Please design the service door in the back of the robot's drum. The drum's outside radius is 210 mm and the opening is 190 mm wide and 300 mm high. All heights are from the opening's centre.

- Six M4 threads in the drum: 30 degrees to each side, at 0 and at 135 mm above and below. The plastic drum grows by 0.7 % in humid air, and the threads move with it.
- Touch screen, 99 mm up on the middle line: its rear box is 57 x 77 mm, with two M3 screws 92 mm apart, one above the other. Its face is flat, 70 x 104 mm, and rests on a separate plastic seat that is shaped to the door's curve and bonded on.
- Loudspeaker, 78 mm across, behind the door at 3 mm up; it must be heard.
- Charging socket for a 22 mm hole, 3 mm up, 19 degrees to the left seen from behind.

Staff press the screen and plug in daily; dealers take the door off. 200 a year, any colour.

The door lies on the drum rather than in the opening, so one plain curved sheet does it. I take 2 mm aluminium, laser-cut flat, rolled to the 210 mm radius and painted. It spans 33 degrees to each side and is 324 mm high. That covers the opening by 12 mm above and below and by about 22 mm at the sides, where the screws sit. The corners are rounded to 6 mm.

The corner threads lie about 174 mm from the middle, so 0.7 % moves them by 1.2 mm. Each screw hole is therefore a slot, 4.5 x 6 mm, pointing away from the centre and hidden by the screw's head.

For sound there are 37 holes of 4 mm on a 9 mm pitch, small enough to keep fingers off the cone. The screen gets a 58 x 78 mm window and the charging socket a 22.3 mm hole.

The model, in build123d:

```python
"""Back panel. The origin lies on the drum's outside at the opening's centre; y points outward, z up.
HATCH_Z (the opening's centre), SPEAKER_Z, SCREEN_Z and CHEST_Z are heights above the floor."""

import math
from build123d import *

SIDES = (1, -1)
CLEAR = {3: 3.4, 4: 4.5, 5: 5.5, 6: 6.6, 8: 9}  # ISO 273 clearance holes
BODY_R = 210
CHEST_Z, CHEST_CURVE = 610, 1000  # above this height the drum curves in
HATCH_H = 300
HATCH_Z = 445
SPEAKER_Z = 448
PANEL_T, PANEL_ANGLE, PANEL_H, PANEL_SCREW_ANGLE, PANEL_SCREW_Z = 2, 33, HATCH_H + 24, 30, 135
PANEL_SLIDE = 1.5  # the screws move away from the panel's middle, in slots under their heads, as the nylon takes up moisture
SCREEN_CUT = (58, 78)
SCREEN_Z = 544
SCREEN_SCREW = 46
GRILLE_HOLE, GRILLE_PITCH = 4, 9
CHARGE_AT = (-19, SPEAKER_Z)
SWITCH_HOLE = 22.3
PANEL_SCREWS = [(a * PANEL_SCREW_ANGLE, HATCH_Z + z * PANEL_SCREW_Z) for a in SIDES for z in (1, 0, -1)]


def ends(line):
    return sorted((line @ 0, line @ 1), key=lambda p: p.X)


def between_lines(a, b):
    with BuildSketch() as band:
        with BuildLine():
            add([a, b])
            for p, q in zip(ends(a), ends(b)):
                Line(p, q)
        make_face()
    return band.sketch


def radial(angle, z, out=0):
    """A place on the body's outside, at an angle from straight behind: its z points outward, its y up."""
    lean = math.asin(max(z - CHEST_Z, 0) / CHEST_CURVE)
    return Rot(0, 0, angle) * Pos(0, BODY_R - CHEST_CURVE * (1 - math.cos(lean)), z) * Rot(90 + math.degrees(lean), 180, 0) * Pos(0, 0, out)


def on_panel(x, z):
    """A place on the back panel, x along its arc."""
    return Pos(0, -BODY_R, -HATCH_Z) * radial(math.degrees(x / BODY_R), z)


grille = [(0, 0), *(tuple(Vector(k * GRILLE_PITCH, 0).rotate(Axis.Z, 60 * n / k))[:2] for k in (1, 2, 3) for n in range(6 * k))]
arc = lambda angle: math.radians(angle) * BODY_R
with BuildPart() as panel:
    with BuildSketch():
        add(between_lines(*(CenterArc((0, -BODY_R), BODY_R + t, 90 - PANEL_ANGLE, 2 * PANEL_ANGLE, mode=Mode.PRIVATE) for t in (0, PANEL_T))))
    extrude(amount=PANEL_H / 2, both=True)
    fillet([e for e in panel.edges().filter_by(GeomType.LINE) if e.length < PANEL_T + 1], 6)
    for d, x, z in (*((GRILLE_HOLE, x, SPEAKER_Z + y) for x, y in grille), *((CLEAR[3], 0, SCREEN_Z + s * SCREEN_SCREW) for s in SIDES), (SWITCH_HOLE, arc(CHARGE_AT[0]), CHARGE_AT[1])):
        with Locations(on_panel(x, z)):
            Cylinder(d / 2, 4 * PANEL_T, mode=Mode.SUBTRACT)
    for angle, z in PANEL_SCREWS:
        slide = Vector(arc(angle), z - HATCH_Z).normalized() * PANEL_SLIDE
        with BuildSketch(Plane(on_panel(arc(angle), z))):
            SlotCenterPoint(slide / 2, slide, CLEAR[4])
    with BuildSketch(Plane(on_panel(0, SCREEN_Z))):
        RectangleRounded(*SCREEN_CUT, 2)
    extrude(amount=4 * PANEL_T, both=True, mode=Mode.SUBTRACT)

result = panel.part
```
